This is an intermediate gear in the wheel drive of a robot vacuum. It turns freely on a fixed 2 mm steel pin between two bosses, 5 mm across, whose faces are 8.4 mm apart. Heights count from the first boss.

It is driven by a 12-tooth pinion of module 0.6, 18.6 mm away, with teeth from 4.65 to 8.25 mm. On that pinion's shaft a wheel of 12.3 mm radius fills 0.15 to 4.65 mm. It drives the axle gear, 20 mm away on the other side: 38 teeth, module 0.8, 15.7 mm tip radius, teeth from 0.15 to 4.65 mm. All teeth have a 20° pressure angle. The driving pinion is shifted out by 0.35 module, the axle gear in by as much. Both mates are nylon.

The housing leaves 16.6 mm of radius, but only 15.6 mm above a height of 7.8 mm. The axle gear turns at 90 rpm and takes 0.45 N·m at peak. It must run quietly in a living room. Volume: 200,000 a year.

The centre distances fix the teeth. 18.6 mm at module 0.6 makes 62 teeth in all, so the wheel has 50; 20 mm at module 0.8 makes 50, so the pinion has 12. I mould both as one piece in acetal, which runs well against nylon and on a steel pin without grease in the bore.

The peak load on the pinion's teeth is 0.45 / 0.0152 = 30 N. Over 4.5 mm of shared face, with a form factor of about 0.3, that is 30 / (4.5 × 0.8 × 0.3) = 28 MPa, which acetal takes. The pinion is shifted out by 0.35 module, which thickens its roots. Its tip radius of 5.84 mm still clears the neighbouring wheel by 0.46 mm.

The wheel is 3.2 mm wide. Between rim and hub it thins to a 1.8 mm web, so that it cools evenly and stays round. The bore is 2.1 mm with a lead-in at each end. The gear is 8.1 mm long, which leaves 0.3 mm of end play.

The part in CadQuery (millimetres):

```python
"""Second gear. The face of the first boss, from which the brief counts heights, lies at z = 1.75."""

from math import acos, cos, pi, radians, sin, tan
import cadquery as cq

WHEEL_STAGES = ((0.5, 12, 48), (0.6, 12, 50), (0.8, 12, 38))  # module, pinion, wheel
SHIFT, BACKLASH, LEAD_IN = 0.35, 0.12, 0.35
PIN_D = 2
LAYER_A = (1.9, 6.4)
LAYER_B = (6.8, 10)
SIDES = (1, -1)


def teeth(module, count, driver, z0):
    """Involute teeth, 20 degrees. A driver is shifted out and has a tooth on +x; a follower is shifted in and has a gap there."""
    shift, press = SHIFT if driver else -SHIFT, radians(20)
    pitch = module * count / 2
    base, root, tip = pitch * cos(press), pitch - (1.25 - shift) * module, pitch + (0.95 + shift) * module

    def roll(r):
        angle = acos(min(base / r, 1))
        return tan(angle) - angle

    def half(r):
        return (pi / 2 + 2 * shift * tan(press) - BACKLASH / 2 / module) / count + roll(pitch) - roll(r)

    def spot(r, way, mid):
        angle = mid + way * half(r)
        return r * cos(angle), r * sin(angle)

    flank = (2 * base + tip) / 3
    profile = cq.Workplane("XY", origin=(0, 0, z0))
    for k in range(count):
        mid = (2 * k + (not driver)) * pi / count
        foot = spot(root, -1, mid)
        profile = profile.lineTo(*foot) if k else profile.moveTo(*foot)
        profile = (
            profile.lineTo(*spot(base, -1, mid))
            .threePointArc(spot(flank, -1, mid), spot(tip, -1, mid))
            .lineTo(*spot(tip, 1, mid))
            .threePointArc(spot(flank, 1, mid), spot(base, 1, mid))
            .lineTo(*spot(root, 1, mid))
        )
    return profile.close()


def compound_gear(stage, next_stage, wheel_z, pinion_z):
    """A wheel with a thin web and the next stage's pinion"""
    (m, _, count), (next_m, next_count, _) = stage, next_stage
    mid, rim, hub = sum(wheel_z) / 2, m * (count - 7.5), next_m * (next_count + 3.2)

    gear = teeth(m, count, False, wheel_z[0]).extrude(wheel_z[1] - wheel_z[0])
    for s in SIDES:
        recess = (
            cq.Workplane("XY", origin=(0, 0, mid + s * 0.9))
            .circle(rim / 2)
            .circle(hub / 2)
            .extrude(s * 2.1)
        )
        gear = gear.cut(recess)
    gear = gear.union(teeth(next_m, next_count, True, pinion_z[0]).extrude(pinion_z[1] - pinion_z[0]))

    # A plain hole with a lead-in at each mouth
    r = (PIN_D + 0.1) / 2
    low, high = min(*wheel_z, *pinion_z), max(*wheel_z, *pinion_z)
    bore = (
        cq.Workplane("XZ")
        .polyline([
            (0, low),
            (r + LEAD_IN, low),
            (r, low + LEAD_IN),
            (r, high - LEAD_IN),
            (r + LEAD_IN, high),
            (0, high),
        ])
        .close()
        .revolve(360, (0, 0, 0), (0, 1, 0))
    )
    return gear.cut(bore)


result = compound_gear(*WHEEL_STAGES[1:], LAYER_B, (LAYER_A[0], LAYER_B[0]))
```
